On the right side of each ankle of a leg exoskeleton, a plate must carry the foot's pivot and hang from the calf shell. From the pivot axis: an 8 mm ground sleeve is pressed in at the axis, and a 10 mm stop peg is fixed rigidly 28 mm below it. From 20 mm above the axis the shell's seat leans 7 degrees outward, with M5 threads 30 and 101 mm up that slope. A toe spring of 1.4 mm wire hooks on 30 mm forward and 18 mm up the slope, pulling with about 45 N. The foot's own plate turns 1.2 mm outside this one. One plate may have to take the full 25 N m at the stop. Two per machine makes 40 a year; the place is damp and often wiped.

What settles this plate is 25 N m in its own plane, across the pivot's hole. Stainless sheet 4 mm thick and 26 mm wide keeps 437 mm³ there: 25,000 / 437 = 57 MPa.

It is laser-cut and bent once, by 7 degrees at 20 mm above the axis, so the lower part stays parallel to the foot's plate and the upper part lies on the shell. The lower end reaches 11 mm below the peg's centre, which leaves 6 mm of metal under its 10.1 mm hole; the peg is welded in. A small lobe, 9 mm high, reaches forward for the spring and leaves 3 mm round its 3 mm hole. Making the whole plate that wide would only add weight.

The pivot's seat is reamed 0.02 mm under 8 mm and chamfered on the inside, where the sleeve enters. The end corners have an 8 mm radius.

CAD program (build123d, mm):

```python
"""Right calf plate."""

import functools
import math
from build123d import *

X = Vector(1, 0, 0)
Y = Vector(0, 1, 0)
CLEAR = {3: 3.4, 4: 4.5, 5: 5.5, 6: 6.6, 8: 9}  # clearance holes, ISO 273 medium
LEAD_IN = 0.5
PRESS = 0.02  # the sleeve's hole is reamed this much small


def sin(angle):
    return math.sin(math.radians(angle))


def cos(angle):
    return math.cos(math.radians(angle))


BAR_BEND = 8
BARREL_D = 8
ANKLE_T = 4
ANKLE_W = 26
ANKLE_KINK, ANKLE_FLARE, ANKLE_UP, ANKLE_SCREWS = 20, 7, 111, (30, 101)  # the calf plate leans out above its kink
PEG_R = 28
PEG_D = 10
ANKLE_PATH = [(0, -PEG_R - 11), (0, ANKLE_KINK), (ANKLE_UP * sin(ANKLE_FLARE), ANKLE_KINK + ANKLE_UP * cos(ANKLE_FLARE))]
SPRING_HOLE = 3
SPRING_EDGE = 4.5
SPRING_Y = 30
SPRING_UP = 18


def spot(place, x=0, y=0, z=0):
    return (place * Pos(x, y, z)).position


def heading(place, way):
    return spot(place, *way) - place.position


FLARE = Pos(0, 0, ANKLE_KINK) * Rot(0, ANKLE_FLARE, 0)


def rod(at, way, d, length, mode=Mode.ADD):
    with Locations(Plane(at, z_dir=way)):
        Cylinder(d / 2, length, align=(Align.CENTER, Align.CENTER, Align.MIN), mode=mode)


def hole(at, way, d, depth):
    rod(at, way, d, depth, Mode.SUBTRACT)


def cross_hole(at, way, d, length):
    """A hole that reaches as far to both sides of its middle."""
    hole(Vector(at) - Vector(way) * (length / 2), way, d, length)


def lead_in(at, way, d):
    """The chamfer at the mouth of a seat."""
    with Locations(Plane(at, z_dir=way)):
        Cone(d / 2 + LEAD_IN, d / 2 - LEAD_IN, 2 * LEAD_IN, align=(Align.CENTER, Align.CENTER, Align.MIN), mode=Mode.SUBTRACT)


def band(path, radius, thickness, plane=Plane.XY):
    """The section of a folded or rolled sheet, from its middle line."""
    with BuildSketch(plane) as sketch:
        with BuildLine():
            FilletPolyline(path, radius=radius)
        trace(line_width=thickness)
    return sketch.sketch


@functools.cache
def make_right_calf_plate():
    with BuildPart() as piece:
        extrude(band(ANKLE_PATH, BAR_BEND + ANKLE_T / 2, ANKLE_T, Plane.XZ), ANKLE_W / 2, both=True)
        corners = piece.edges().filter_by(lambda edge: abs(edge.length - ANKLE_T) < 0.01).sort_by(Axis.Z)
        fillet(corners[:2] + corners[-2:], 8)
        with BuildSketch(Plane(spot(FLARE, z=SPRING_UP), x_dir=Y, z_dir=heading(FLARE, X))):
            SlotCenterPoint((SPRING_Y / 2, 0), (SPRING_Y, 0), 2 * SPRING_EDGE)
        extrude(amount=ANKLE_T / 2, both=True)
        cross_hole(spot(FLARE, 0, SPRING_Y, SPRING_UP), heading(FLARE, X), SPRING_HOLE, 2 * ANKLE_T)
        for z, d in ((0, BARREL_D - PRESS), (-PEG_R, PEG_D + 0.1)):
            cross_hole((0, 0, z), X, d, ANKLE_T)
        lead_in((-ANKLE_T / 2, 0, 0), X, BARREL_D)
        for z in ANKLE_SCREWS:
            cross_hole(spot(FLARE, z=z), heading(FLARE, X), CLEAR[5], 2 * ANKLE_T)
    return piece.part


result = make_right_calf_plate()
```
